A 0.9 kg camera ball tilts between two stub shafts, one on each of its flat sides; both are to be the same piece. Measured outward from the flat, which has an 18.2 mm recess and four screw holes on a 37 mm circle, a motor rotor with a 26 mm bore sits from 8 to 26 mm, and a bearing of 12 x 21 x 5 mm starts at 29 mm. The surrounding case has a 50 mm bore from 2.5 mm on. On the left, an 8 x 3 mm magnet at the outer end tells the angle; on the right there is no motor, and a 2.5 mm camera cable passes through the middle. The motor gives 1.2 N m at its peak, and a hard landing puts about 36 N on each bearing. Build 100 a year.

The loads are small: 1.2 N m on the 18.5 mm radius of the screws is 65 N, shared by four. What counts is that rotor, bearing and ball run true to each other, so the piece is turned from 6061 in two chuckings.

An 18 mm pilot, 2 mm long, centres it in the ball. A 45 x 3 mm flange takes the four screws and still clears the 50 mm case. A 29 mm shoulder stops the rotor at 8 mm, and the seat behind it measures 25.96 mm, which leaves a film of glue.

The shaft then steps down to a 14.5 mm neck, the shoulder for the bearing's inner ring. The last 5 mm are 12.008 mm, a light press fit. One 8 mm bore right through serves both sides, for the magnet on the left and the cable on the right.

CAD program (OpenSCAD, mm):

```openscad
// Tilt shaft.

$fn = 96;

eps = 0.01;
CLEAR_3 = 3.4;  // clearance hole, ISO 273 medium
LEAD_IN = 0.5;
SHAFT_GRIP = 0.008;
ROTOR_BORE = 26;
ROTOR_FROM = 8;
ROTOR_TO = 26;
BOND = 0.04;
CASE_ROOM_TO = 29;
SHAFT_PILOT_D = 18;
SHAFT_PILOT = 2;
SHAFT_SHOULDER_D = 29;
SHAFT_PCD = 37;
TILT_BEARING = [12, 21, 5];
TILT_SHAFT_BORE = 8;
TILT_FLANGE = [45, 3];
TILT_NECK_D = 14.5;

// Evenly spaced places on a circle.
module circle_of(radius, count, start = 0) {
    for (k = [0 : count - 1])
        rotate(start + 360 * k / count)
            translate([radius, 0, 0])
                children();
}

// From the pilot to the far end: flange, the rotor's shoulder and seat, the bearing's shoulder and seat.
function shaft_outline(flange, neck_d, seat_d, seat_from, end) =
    let (rotor = (ROTOR_BORE - BOND) / 2, pilot = SHAFT_PILOT_D / 2)
    [
        [pilot - LEAD_IN, -SHAFT_PILOT],
        [pilot, LEAD_IN - SHAFT_PILOT],
        [pilot, 0],
        [flange[0] / 2, 0],
        [flange[0] / 2, flange[1]],
        [SHAFT_SHOULDER_D / 2, flange[1]],
        [SHAFT_SHOULDER_D / 2, ROTOR_FROM],
        [rotor, ROTOR_FROM],
        [rotor, ROTOR_TO - LEAD_IN],
        [rotor - LEAD_IN, ROTOR_TO],
        [neck_d / 2, ROTOR_TO],
        [neck_d / 2, seat_from],
        [seat_d / 2, seat_from],
        [seat_d / 2, end - LEAD_IN],
        [seat_d / 2 - LEAD_IN, end]
    ];

TILT_SHAFT_TO = CASE_ROOM_TO + TILT_BEARING[2];
TILT_SHAFT = shaft_outline(TILT_FLANGE, TILT_NECK_D, TILT_BEARING[0] + SHAFT_GRIP, CASE_ROOM_TO, TILT_SHAFT_TO);

module tilt_shaft() {
    difference() {
        rotate_extrude()
            polygon(concat(
                [[TILT_SHAFT_BORE / 2, -SHAFT_PILOT]],
                TILT_SHAFT,
                [[TILT_SHAFT_BORE / 2, TILT_SHAFT_TO]]
            ));
        // The screw holes stop at the flange's top, below the rotor's shoulder.
        circle_of(SHAFT_PCD / 2, 4, 45)
            translate([0, 0, -eps])
                cylinder(d = CLEAR_3, h = TILT_FLANGE[1] + 2 * eps);
    }
}

tilt_shaft();
```
